Above a refrigerator's door, this part hides the machinery's front and carries the display.

Datum: middle of the roof's front edge; x right, y back, z up, mm.
- It meets a hood 610 wide, its front edge at y 0 and its top at z 360. Screws go down into the hood at x 0 and ±250, y 11.
- Two tongues, undersides at z 0, take screws from below at (±190, -30). All screws are ST4.2.
- Door: front face at y -55, top edge at z -14.5. It swings below this part.
- A hinge pin, 16 in diameter, hangs through this level at (276, -36) and is already there when the part goes on from the front. Its bracket slides up to 2 mm to either side to set the door level, and the pin moves with it.
- Display window: 82 x 39, corners 8, centred at x -200, z 40. Its 170 x 78 flange is taped on from behind.
- Snap-in door switch: 20 x 10 cut-out in 1 mm sheet, at (0, -40).
- Seen and wiped. 3,000 a year.

The cover has to reach forward over the door, lap the hood and come off for service, so it is a box open at the rear. It is 1 mm DC01, laser cut, folded and powder coated. The switch's snaps call for 1 mm sheet in any case.

The front stands at y -58, 3 mm ahead of the door. It is 616 mm wide, so the sides pass outside the hood with 2 mm to spare. Top and sides lap the hood by 22 mm, which hides its edge and takes the three upper screws.

The bottom flange lies under the tongues and stays 13.5 mm above the door. The hinge pin is already in place, so its opening is a slot 22 mm wide, open to the rear. The cover slides on round the pin with 3 mm free on each side. With the pin set 2 mm over, 1 mm is left on that side.

The display's hole is 0.6 mm larger than the window each way. Five 4.5 mm holes take the screws.

The part in OpenSCAD (millimetres):

```openscad
// Header cover.

$fn = 96;

SHEET = 1;
BEND_R = 1;
CLEAR = 4.5;
HEIGHT = 1854;
IN_H = 1331;
WALL = 46;
CAB_H = IN_H + 2 * WALL;
CASTOR_H = 64;
PAD_T = 6;
BASE_Z = CASTOR_H + PAD_T;
ROOF_Z = BASE_Z + CAB_H;
DOOR_W = 578;
DOOR_T = 43;
DOOR_GAP = 12;
DOOR_Y = -DOOR_T - DOOR_GAP;
RAIL_T = 38;
RAIL_BOX = 26;
AXIS_X = DOOR_W / 2 - RAIL_BOX / 2;
AXIS_Y = DOOR_Y + RAIL_T / 2;
COLLAR_D = 16;
HEADER_W = 616;
HEADER_Y = -58;
HEADER_H = HEIGHT - ROOF_Z;
HEADER_LAP = 22;
TONGUE_X = 190;
TONGUE_Y = -30;
SCREW_X = [-250, 0, 250];
DISPLAY_AT = [-200, 40];
DISPLAY_W = 82;
DISPLAY_H = 39;
DISPLAY_R = 8;
SWITCH_Y = -40;
SWITCH_CUT = [20, 10];
SIDES = [-1, 1];

x = HEADER_W / 2;
bend = BEND_R + SHEET;
eps = 0.1;

// Points of a quarter bend about c, from angle a to angle b
function arc(c, r, a, b, n = $fn / 4) =
    [for (i = [0:n]) let (t = a + (b - a) * i / n) c + r * [cos(t), sin(t)]];

// Bent sheet: front with the top and bottom flanges
module strip() {
    top = [HEADER_Y + bend, HEADER_H - bend];
    bottom = [HEADER_Y + bend, bend - SHEET];
    translate([bend - x, 0, 0])
        rotate([90, 0, 90])
            linear_extrude(2 * (x - bend))
                polygon(concat(
                    [[HEADER_LAP, HEADER_H]],
                    arc(top, bend, 90, 180),
                    arc(bottom, bend, 180, 270),
                    [[-2, -SHEET], [-2, 0]],
                    arc(bottom, BEND_R, 270, 180),
                    arc(top, BEND_R, 180, 90),
                    [[HEADER_LAP, HEADER_H - SHEET]]
                ));
}

// Bent sheet: front with the side flanges
module sides() {
    left = [bend - x, HEADER_Y + bend];
    right = [x - bend, HEADER_Y + bend];
    translate([0, 0, bend - SHEET])
        linear_extrude(HEADER_H + SHEET - 2 * bend)
            polygon(concat(
                [[-x, HEADER_LAP]],
                arc(left, bend, 180, 270),
                arc(right, bend, 270, 360),
                [[x, HEADER_LAP], [x - SHEET, HEADER_LAP]],
                arc(right, BEND_R, 360, 270),
                arc(left, BEND_R, 270, 180),
                [[-x + SHEET, HEADER_LAP]]
            ));
}

// Cuts its 2D children through a sheet whose upper face is at z = 0
module sheet_cut() {
    translate([0, 0, -SHEET - eps])
        linear_extrude(SHEET + 2 * eps)
            children();
}

module display() {
    translate([DISPLAY_AT[0], HEADER_Y, DISPLAY_AT[1]])
        rotate([90, 0, 0])
            sheet_cut()
                offset(r = DISPLAY_R + 0.3)
                    square([DISPLAY_W - 2 * DISPLAY_R, DISPLAY_H - 2 * DISPLAY_R], center = true);
}

module collar_slot() {
    sheet_cut()
        hull()
            for (s = SIDES)
                translate([AXIS_X, s * AXIS_Y])
                    circle(d = COLLAR_D + 6);
}

module switch() {
    sheet_cut()
        translate([0, SWITCH_Y])
            square(SWITCH_CUT, center = true);
}

module top_screws() {
    translate([0, 0, HEADER_H])
        sheet_cut()
            for (sx = SCREW_X)
                translate([sx, HEADER_LAP / 2])
                    circle(d = CLEAR);
}

module tongue_screws() {
    sheet_cut()
        for (s = SIDES)
            translate([s * TONGUE_X, TONGUE_Y])
                circle(d = CLEAR);
}

difference() {
    union() {
        strip();
        sides();
    }
    display();
    collar_slot();
    switch();
    top_screws();
    tongue_screws();
}
```
